A sprung carriage in a tug slides up and down on two profile rail guides. Each guide's block needs an upright that ties it to the carriage.

Origin on the carriage's milled seat, y measured outward from its centre.
- Carriage: 10 mm steel with 9 mm holes at x = ±31, y = 74, for M8 screws from below. A notch 48 mm wide, open outward from y = 81, lets the block's lower end pass.
- Block: 44 mm wide, sold within 0.1, and 77.5 long. Its mounting face must lie at y = 82, its middle 30 mm up. It has four M5 threads, 6 mm deep, at 32 across and 36 upright.
- An encoder on the carriage reaches out to y = 59. On the opposite side a stop arm swings out to y = 60.
- A steel bridge hangs 91.5 mm above the seat. The carriage must be stopped after 22 mm of upward travel, and no other part does that.

At peak drive the block passes on 400 N and 82 N m, tipping in y. The two guides must run parallel. 800 a year.

The stop sets the height: 91.5 - 22 = 69.5 mm, so the upright's top meets the bridge just when the travel is used up.

I saw it from 80 × 20 mm bar in 6061. The width gives the M8 threads their place on either side of the block. At the foot the moment is 400 N × 175 mm = 70 N m, about 16 MPa, so aluminium is enough.

A channel 44.3 mm wide and 2 mm deep takes the block, which is set true before its screws are tight, and puts its face at y = 82. The foot is faced square to that channel, since the guide's direction depends on both.

The block's screws enter from the inner side through 5.5 mm holes, sunk 10 mm wide and 7 deep. That leaves 11 mm under the heads, so an M5 × 16 screw reaches 5 mm into the block. All four are tightened before the upright goes onto the carriage, for there the encoder stands 5 mm from the lower two.

Two M8 threads in the foot meet the carriage's 9 mm holes. That play lets both uprights settle on their rails before the screws are tightened.

The part in build123d (millimetres):

```python
"""Guide upright. Carries a block, and floats on the carriage until its screws are tight, so that both guides run true. Its top is the bump stop.
Heights are from the floor: the carriage's milled seat lies at z = 175.5."""

import math
from build123d import *

DECK = 280
SHEET = 3
UNDER_DECK = DECK - SHEET
CARRIAGE_Z = 166
CARRIAGE_T = 10
CARRIAGE_TOP = CARRIAGE_Z + CARRIAGE_T
BRIDGE_T = 10
BRIDGE_Z = UNDER_DECK - BRIDGE_T
DROOP = 10
BUMP = 22
RUNNER = (44, 77.5, 30)
RUNNER_SCREWS = (32, 36)
TRACK = (20, 111, 17.5)
RUNNER_Z = BRIDGE_Z - TRACK[1] / 2 - (BUMP - DROOP) / 2
UPRIGHT = (80, 20)
UPRIGHT_Y = 74
UPRIGHT_SCREW_X = 31
UPRIGHT_SINK = (10, 7)
GROOVE = 2
CHANNEL_PLAY = 0.3
RUNNER_Y = UPRIGHT_Y + UPRIGHT[1] / 2 - GROOVE
SPOT = 0.5
UPRIGHT_FOOT = CARRIAGE_TOP - SPOT
UPRIGHT_TOP = BRIDGE_Z - BUMP
CLEAR = {3: 3.4, 4: 4.5, 5: 5.5, 6: 6.6, 8: 9, 10: 11}  # clearance holes, ISO 273
PX = (1, 0, 0)
PY = (0, 1, 0)
NY = (0, -1, 0)
PZ = (0, 0, 1)
NZ = (0, 0, -1)


def at(x, y, z, way=PZ, x_dir=None):
    """A place whose z axis points along way."""
    return Plane((x, y, z), x_dir=x_dir or (PY if abs(way[0]) > 0.9 else PX), z_dir=way).location


def grid(wide, long, x=0, y=0):
    """The four corners of a bolt pattern."""
    return [(x + i * wide / 2, y + j * long / 2) for i in (1, -1) for j in (1, -1)]


def chamfered(profile):
    """The corners of a turned section, with its chamfers cut."""
    points = []
    for before, here, after in zip(profile[-1:] + profile[:-1], profile, profile[1:] + profile[:1]):
        if len(here) == 2:
            points.append(here)
            continue
        for other in (before, after):
            share = here[2] / math.dist(here[:2], other[:2])
            points.append((here[0] + (other[0] - here[0]) * share, here[1] + (other[1] - here[1]) * share))
    return points


def section(profile, grooves=()):
    """Half the section of a turned piece, with grooves (floor radius, from, to)."""
    with BuildSketch(Plane.XZ) as half:
        with BuildLine():
            Polyline(*chamfered(profile), close=True)
        make_face()
        for floor, start, end in grooves:
            inside = min(p[0] for p in profile) > 0
            with Locations((floor, (start + end) / 2)):
                Rectangle(5, end - start, align=(Align.MAX if inside else Align.MIN, Align.CENTER), mode=Mode.SUBTRACT)
    return half.sketch


def turned(profile, grooves=()):
    half = section(profile, grooves)
    with BuildPart() as piece:
        revolve(half, Axis.Z)
    return piece.part


PITCH = {3: 0.5, 4: 0.7, 5: 0.8, 6: 1, 8: 1.25, 10: 1.5, 12: 1.75, 16: 2}
BLIND = {5: (13, 16), 6: (16, 19), 8: (16, 20), 10: (18, 22)}  # depth of the thread and of the drill


def tapped(places, d):
    """A blind tapped hole from each place along its -z."""
    core, (thread, drill) = (d - PITCH[d]) / 2, BLIND[d]
    tool = turned([(0, 0), (d / 2, 0), (d / 2, -thread), (core, -thread), (core, -drill), (0, -drill - 0.6 * core)])
    return [place * tool for place in places]


UPRIGHT_HOLES = grid(2 * UPRIGHT_SCREW_X, 2 * UPRIGHT_Y)
RUNNER_HOLES = [at(x, UPRIGHT_Y - UPRIGHT[1] / 2, z, NY) for x, z in grid(*RUNNER_SCREWS, 0, RUNNER_Z)]
UPRIGHT_TAPS = [at(x, y, UPRIGHT_FOOT, NZ) for x, y in UPRIGHT_HOLES[::2]]

with BuildPart() as upright:
    with BuildSketch(Plane.XY.offset(UPRIGHT_FOOT)):
        with Locations((0, UPRIGHT_Y)):
            Rectangle(*UPRIGHT)
        with Locations((0, RUNNER_Y)):
            Rectangle(RUNNER[0] + CHANNEL_PLAY, GROOVE, align=(Align.CENTER, Align.MIN), mode=Mode.SUBTRACT)
    extrude(amount=UPRIGHT_TOP - UPRIGHT_FOOT)
    with Locations(*RUNNER_HOLES):
        CounterBoreHole(CLEAR[5] / 2, UPRIGHT_SINK[0] / 2, UPRIGHT_SINK[1])
    add(tapped(UPRIGHT_TAPS, 8), mode=Mode.SUBTRACT)

result = upright.part
```
